- If liquid is drawn too far up a pipette controller's nose, a float rises and shuts the air path. This part keeps the float under its seat.
- Datum: the shoulder of the valve seat above; all distances go down from it.
- Valve seat: a round spigot, 8.08 mm across for 3 mm, then narrowing to 7.4 mm at 4 mm. The two are joined by hand with the float inside.
- Float: 7.3 mm across its fins. It closes when its foot is 9 mm down, and needs 1.5 mm of lift.
- Around it: a silicone chamber, 9.0 mm bore, floor 11.5 mm down, with a 3 mm hole from the pipette. Nothing may leak past the outside.
- A 4.8 mm pipette end pushed too far, with up to 20 N, mustn't reach the float.
- Air flow 6.3 ml/s.
- Rinsed and steamed at 121 °C for 20 minutes.
- Yearly need: 20,000.

A plain cup does all of this, and it moulds in a two-part tool without slides. Polypropylene bears the steam and doesn't take up water.

The floor's upper face lies 10.5 mm down, which gives the float its 1.5 mm of lift. The floor is 1 mm thick with a 1.8 mm hole. A 4.8 mm pipette end can't pass it and stops there, while 6.3 ml/s through 2.5 mm² is only 2.5 m/s of air.

The bore is 7.7 mm at the foot, so the float's fins have 0.2 mm of play on each side. It opens to 8.0 mm for the top 3 mm, where the spigot is a press fit of 0.08 mm. The rim then bears on the shoulder and fixes the height.

Outside, the cup measures 9.6 mm at the foot and 10.0 mm at the rim. In a 9.0 mm chamber it presses the silicone outward all round and seals. The rounded foot leads it in.

CAD program (CadQuery, mm):

```python
"""Check valve cage. Z points up; the seat's shoulder, the brief's datum, is at z = -18.5 (CAGE_TOP)."""

import cadquery as cq

CHAMBER_Z = -30
CHAMBER_R = 4.5
SEAT_Z = -22.5
CAGE_TOP = -18.5
CAGE_R = 4
FLOAT_Z = -29

result = (
    cq.Workplane("XZ")
    .polyline([
        (0.9, CHAMBER_Z),
        (CHAMBER_R + 0.3, CHAMBER_Z),
        (CHAMBER_R + 0.5, CAGE_TOP),
        (CAGE_R, CAGE_TOP),
        (CAGE_R, SEAT_Z + 1),
        (CAGE_R - 0.15, FLOAT_Z),
        (1, FLOAT_Z),
    ])
    .close()
    .revolve(360, (0, 0, 0), (0, 1, 0))
    .faces("<Z")
    .edges(cq.selectors.RadiusNthSelector(-1))
    .fillet(0.6)
)
```
